A proximity sensor tells a sorting robot that its tray is down. Design what holds it. Heights are from the steel plate below; the other positions are from the sensor's centre.

The sensor is a block 12 wide, 28 long and 16 high, weighing 15 g, with its sensing face up. Its centre belongs at 29.5, which leaves 1.5 mm to the tray arm's underside at 39. Two M3 threads cross its width, 9 to each side along its length.

The plate has two M3 threads, also 9 to each side along the length but 3 to the left. It reaches from 9 left to 18 right. A motor stands 11 to the left. A leg of the arm comes down 17 from the centre, lengthwise.

The only load is the jolt of driving and tipping. Quantity: 2,000 a year.

Fifteen grams need little strength, only a steady gap of 1.5 mm. An angle of 2 mm 5052 sheet, laser cut with one bend, does this without dedicated tooling.

The upright stands on the right, away from the motor, with its inner face 6 from the centre, flat against the sensor's side. It ends at 35.5, below the arm. The foot turns in under the sensor and stops 9 to the left, at the plate's edge. The bracket is 30 long, so it clears the arm's leg by 2 mm.

The plate's screws then lie beneath the sensor. They go in first, and the sensor follows, held from the right. All four holes are 3.4 for M3, which leaves a little play to set the gap.

The model, in build123d:

```python
"""Sensor bracket. Holds the home sensor under the front arm"""

import math
from build123d import *

SHELL_Z = 10
WALL = 3
TILT_X = -89
TILT_Z = 70
ARM_PITCH = 62
BASE_Z = SHELL_Z + WALL
BASE_T = 3
DECK_Z = BASE_Z + BASE_T
SHEET = 2
TILT_PLATE_T = 6
TILT_FOOT_Z = DECK_Z + TILT_PLATE_T
ARM_ROOT_H = 18
HOME_Y, HOME_SENSOR, HOME_GAP, HOME_SCREW_PITCH = 82, (12, 28, 16), 1.5, 18
HOME_Z = TILT_Z - ARM_ROOT_H / 2 - HOME_GAP - HOME_SENSOR[2] / 2
CLEAR = {3: 3.4, 4: 4.5, 5: 5.5}  # ISO 273 medium
SIDES = (1, -1)
ARM_X = [TILT_X + s * ARM_PITCH / 2 for s in SIDES]
HOME_FOOT_SCREWS = [(ARM_X[0] - 3, HOME_Y + s * HOME_SCREW_PITCH / 2) for s in SIDES]


def bent_section(*points):
    """A bracket's section about its centre line, which turns through right angles."""
    line = [Vector(p) for p in points]
    normals = [(b - a).normalized().rotate(Axis.Z, 90) * (SHEET / 2) for a, b in zip(line, line[1:])]
    shifts = [normals[0], *(a + b for a, b in zip(normals, normals[1:])), normals[-1]]
    with BuildSketch(mode=Mode.PRIVATE) as section:
        with BuildLine():
            Polyline([p - n for p, n in zip(line, shifts)] + [p + n for p, n in zip(line, shifts)][::-1], close=True)
        make_face()
        for k in range(1, len(line) - 1):
            turn = math.copysign(1, normals[k - 1].cross(normals[k]).Z)
            fillet(section.vertices().sort_by_distance(line[k] + shifts[k] * turn)[0], SHEET)
            fillet(section.vertices().sort_by_distance(line[k] - shifts[k] * turn)[0], 2 * SHEET)
    return section.face()


wall, height = HOME_SENSOR[0] / 2 + SHEET / 2, HOME_Z - TILT_FOOT_Z
with BuildPart() as bracket:
    extrude(Plane.XZ * bent_section((-9, SHEET / 2), (wall, SHEET / 2), (wall, height + 6)), HOME_SCREW_PITCH / 2 + 6, both=True)
    with Locations([(x - ARM_X[0], y - HOME_Y) for x, y in HOME_FOOT_SCREWS]):
        Hole(CLEAR[3] / 2)
    with Locations([Location((0, s * HOME_SCREW_PITCH / 2, height), (0, 90, 0)) for s in SIDES]):
        Hole(CLEAR[3] / 2)

result = bracket.part
```
